The part closes a plug-in power module whose tray is 185 x 73.5 x 40 mm. Origin: front face x = 0 (rear negative), outside of one side wall y = 0, tray's underside z = 0.

- Tray walls: 1 mm thick, open at the top and rear; 4 mm countersunk holes in both at x -35 and -170, z 35
- Tray bracket: threaded M3 at x -5.2, y 45.9, top face z 39.2; it takes part of a 100 N handle pull
- Fan: fills x -29 to -1, y 1.8 to 41.8 and the full height
- Front panel's flange: along the wall at y = 72.5, 8.2 deep
- Circuit board: leaves at the rear, its top at z 6.6
- Contact strip: 59 x 15.5, 0.9 high when pressed, centred at x -50, y 36.75; it may stand 0.6 above z = 40
- Air: 4.6 l/s in at the rear
- Quantity: 40,000 a year

Nothing may add to the 40 mm height, so the cover drops between the tray's walls and finishes flush. It is 0.8 mm galvanised steel from a progressive die.

- Side flanges 9.5 mm deep lie inside the walls. Their collars point inward and take the four wall screws.
- The rear folds down into a grille that ends at z = 7, just above the board. It has 55 square holes of 5 mm, about 13.6 cm², so the air enters at 3.4 m/s.
- The fan's corner is cut out to x -29.5 and y 42.1, because the fan is as high as the module. A second notch clears the front panel's flange.
- One countersunk screw ties the cover to the front bracket, so the cover shares the handle's pull.
- A recess of 17.5 x 61 mm, 0.3 mm deep, seats the contact strip: 0.9 less 0.3 leaves the 0.6 mm allowed.

The model, in FreeCAD:

```python
"""Module cover."""

import math

import FreeCAD as App
import Part
from FreeCAD import Vector

THIN = 0.8
SHEET = 1.0
RELIEF = 1.2
M3 = 3
SINK_D, SINK_HOLE, SINK_ANGLE = 5.1, 4, 90  # countersink for an undercut M3 head
COLLAR_H = 1
MOD_L, MOD_W, MOD_H = 185, 73.5, 40  # CRPS
FAN_CUT_X = -29.5
FAN_CUT_Y = 42.1
PANEL_FLANGE = 8.2
PANEL_SCREW_X = -5.2
BRACE_Y = (42.4, 49.4)  # flanges that take the handle's pull into floor and cover
COVER_FLANGE, COVER_SCREW_X, COVER_SCREW_Z = 9.5, (-35, -170), 35
GRILLE_HOLE, GRILLE_PITCH, GRILLE_Z = 5, 6, 7
STRIP_X = -50
RECESS, RECESS_H = (17.5, 61), 0.3

X, Y, Z = Vector(1, 0, 0), Vector(0, 1, 0), Vector(0, 0, 1)


def block(xs, ys, zs):
    """A box between its limits."""
    return Part.makeBox(xs[1] - xs[0], ys[1] - ys[0], zs[1] - zs[0], Vector(xs[0], ys[0], zs[0]))


def edges_along(box, axis):
    """The four edges of a box along an axis."""
    return [e for e in box.Edges if abs(e.tangentAt(e.FirstParameter).dot(axis)) > 0.99]


def round_sides(box, radius):
    """Round the two top edges along X."""
    top = box.BoundBox.ZMax - 0.01
    return box.makeFillet(radius, [e for e in edges_along(box, X) if e.CenterOfMass.z > top])


def round_rear(box, radius):
    """Round the top edge at the rear."""
    top, back = box.BoundBox.ZMax - 0.01, box.BoundBox.XMin + 0.01
    edges = [e for e in edges_along(box, Y) if e.CenterOfMass.z > top and e.CenterOfMass.x < back]
    return box.makeFillet(radius, edges)


flat, rear, low = (SHEET + 2 * THIN, MOD_W - SHEET - 2 * THIN), -MOD_L + 2 * THIN + 0.6, MOD_H - COVER_FLANGE

# top with its side flanges
cover = round_sides(block((rear, -RELIEF), (SHEET, MOD_W - SHEET), (low, MOD_H)), 2 * THIN)
cover = cover.cut(
    round_sides(block((rear, -RELIEF), (SHEET + THIN, MOD_W - SHEET - THIN), (low, MOD_H - THIN)), THIN)
)
cover = cover.cut(block((FAN_CUT_X, 0), (0, FAN_CUT_Y), (0, MOD_H)))
cover = cover.cut(block((-PANEL_FLANGE - 0.5, 0), (flat[1] - 1, MOD_W), (0, MOD_H)))

# rear grille
grille_y = (flat[0] + 0.2, flat[1] - 0.2)
grille = round_rear(block((-MOD_L, rear + 1), grille_y, (GRILLE_Z, MOD_H)), 2 * THIN)
grille = grille.cut(round_rear(block((-MOD_L + THIN, rear + 1), grille_y, (GRILLE_Z, MOD_H - THIN)), THIN))
half = GRILLE_HOLE / 2
grille_hole = block((-MOD_L, -MOD_L + THIN), (-half, half), (-half, half))
grille_hole = grille_hole.makeFillet(0.5, edges_along(grille_hole, X))
grille_holes = [
    grille_hole.translated(Vector(0, MOD_W / 2 + i * GRILLE_PITCH, 22.6 + j * GRILLE_PITCH))
    for i in range(-5, 6)
    for j in range(-2, 3)
]
cover = cover.fuse(grille.cut(Part.makeCompound(grille_holes))).removeSplitter()

# recess pressed into the sheet, with walls at 45 degrees
form_x, form_y = RECESS[0] / 2 + RECESS_H, RECESS[1] / 2 + RECESS_H
form_z = MOD_H - THIN - RECESS_H
form = block(
    (STRIP_X - form_x, STRIP_X + form_x),
    (MOD_W / 2 - form_y, MOD_W / 2 + form_y),
    (form_z, form_z + THIN),
)
form = form.makeFillet(1 + RECESS_H, edges_along(form, Z))
form = form.makeChamfer(RECESS_H, [e for e in form.Edges if e.BoundBox.ZMax < form_z + 0.01])
cover = cover.fuse(form).cut(form.translated(Vector(0, 0, THIN)))

# countersink over the brace
sink = Vector(PANEL_SCREW_X, sum(BRACE_Y) / 2, MOD_H)
sink_h = SINK_D / 2 / math.tan(math.radians(SINK_ANGLE / 2))
cover = cover.cut(Part.makeCylinder(SINK_HOLE / 2, MOD_H, sink, -Z))
cover = cover.cut(Part.makeCone(SINK_D / 2, 0, sink_h, sink, -Z))

# collars inside the side flanges
for y in (SHEET + THIN, MOD_W - SHEET - THIN - COLLAR_H):
    for x in COVER_SCREW_X:
        cover = cover.fuse(Part.makeCylinder((M3 + THIN) / 2, COLLAR_H, Vector(x, y, COVER_SCREW_Z), Y))
for x in COVER_SCREW_X:
    cover = cover.cut(Part.makeCylinder(M3 / 2, MOD_W, Vector(x, 0, COVER_SCREW_Z), Y))

result = cover.removeSplitter()
Part.show(result)
```
